This part is the hub of a steering knuckle on a small outdoor vehicle. Two flanged bronze bushes with a 16 mm bore are pressed into its ends: bodies 20 mm in diameter and 13 mm long, flanges 26 mm in diameter and 2 mm thick. The fixed pin they turn on leaves 47.7 mm of height for the tube, both flanges and some end play. Two steel plates that carry the wheel are welded round the tube, their middles about 9 and 36 mm above its lower end. The wheel stands 106 mm to the side and can bring 795 N, which is 84 N m on the bushes. A fork's back wall is 35 mm from the axis, and the plates' hubs must turn in front of it. Each vehicle has two, so 600 are made in a year.

The height settles the length: 47.7 less two 2 mm flanges and 0.4 mm of play gives 43.3 mm. The bushes take 13 mm at each end, and 17.3 mm between them stays open.

With their middles 32.3 mm apart, the bushes see 84 N m / 0.0323 m = 2.6 kN each. Over 16 × 15 mm that is 11 MPa, so the pair belongs as far apart as the height allows, at the very ends.

The tube is turned from S355, which welds well to the plates. An outer diameter of 28 mm gives a 4 mm wall. It also leaves an end face that supports the 26 mm flanges fully, even after the 0.5 mm chamfer, and keeps the hub small in the fork. Welding pulls the bore out of round, so the 20 mm seats are reamed afterwards, both in one pass and so in line.

CAD program (CadQuery, mm):

```python
"""Knuckle tube, upright about its middle: its lower end lies at z = -21.65."""

import cadquery as cq

BUSH_D = 20
BUSH_FLANGE_T = 2
TUBE_D = 28
END_PLAY = 0.4
HEAD_T = 2
FIT_PLAY = 0.3  # the fork is welded on a gauge, so much wider than the pin's sleeve; the bolt draws it shut
FORK_GAP = 50
KINGPIN_SLEEVE_L = FORK_GAP - FIT_PLAY  # it hangs in the knuckle by its head
KNUCKLE_TUBE_L = KINGPIN_SLEEVE_L - HEAD_T - 2 * BUSH_FLANGE_T - END_PLAY
d = TUBE_D
bore = BUSH_D
length = KNUCKLE_TUBE_L
edge = 0.5

result = (
    cq.Workplane("XY")
    .cylinder(length, d / 2)
    .faces(">Z")
    .workplane()
    .hole(bore)
    .edges("%CIRCLE")
    .chamfer(edge)
)
```
